Above each landing leg of a 24 kg spraying aircraft, this part stands between the hub's two plates so that both share the leg's bending. Taking the leg's centre on the lower plate's upper face as datum, the upper plate lies 40 mm above, the lower plate has a round recess 36.4 mm wide and 0.5 mm deep, and four M3 screws on a 14 × 26 mm pattern run through both plates. The screws together squeeze the part with 6.7 kN, a hard landing adds up to 104 N·m of bending at its foot, spray mist gets in, and 1,200 a year are needed.

A ring puts its metal far from the middle, where it resists bending best, and leaves room for all four screws inside. I part it from drawn 6061-T6 tube, 36 mm outside with a 1.5 mm wall, and face both ends on a lathe.

The outside drops into the recess with 0.4 mm to spare. The bore of 33 mm just clears the screws, which fit within a circle of 32.5 mm. The length is 40.5 mm: the gap between the plates plus the recess.

The screws' squeeze of 6.7 kN on the 131 mm² of an end face gives 51 MPa. The full 104 N·m would add about 94 MPa, and the yield is 240 MPa. Past roughly 56 N·m one edge begins to unload and the screws take the pull there. The true peak is then higher than the sum, so a drop test should confirm it.

The bore's edges are broken by 0.3 mm at both ends, which helps the close-fitting screws in. Anodising protects it.

The part in build123d (millimetres):

```python
"""Leg spacer. Stands between the hub plates over a leg's socket, whose screws pass through its bore.

z = 0 is its lower end, on the recess's floor, 0.5 mm below the lower plate's upper face.
"""

from build123d import *

EDGE_BREAK = 0.3
HUB_GAP = 40
LEG_SPACER_D, LEG_SPACER_WALL = 36, 1.5
LEG_RECESS = 0.5
LEG_SPACER_L = HUB_GAP + LEG_RECESS
DOWN = (Align.CENTER, Align.CENTER, Align.MAX)


def tube(d, wall, length, holes=()):
    """A length of tube along z. holes: (place, diameter, depth), each drilled against the place's z."""
    with BuildPart() as part:
        with BuildSketch():
            Circle(d / 2)
            Circle(d / 2 - wall, mode=Mode.SUBTRACT)
        extrude(amount=length)
        for place, size, depth in holes:
            with Locations(place):
                Cylinder(size / 2, depth, align=DOWN, mode=Mode.SUBTRACT)
    return part.part


with BuildPart() as part:
    add(tube(LEG_SPACER_D, LEG_SPACER_WALL, LEG_SPACER_L))
    chamfer(part.edges().filter_by(GeomType.CIRCLE).group_by(SortBy.RADIUS)[0], EDGE_BREAK)

result = part.part
```
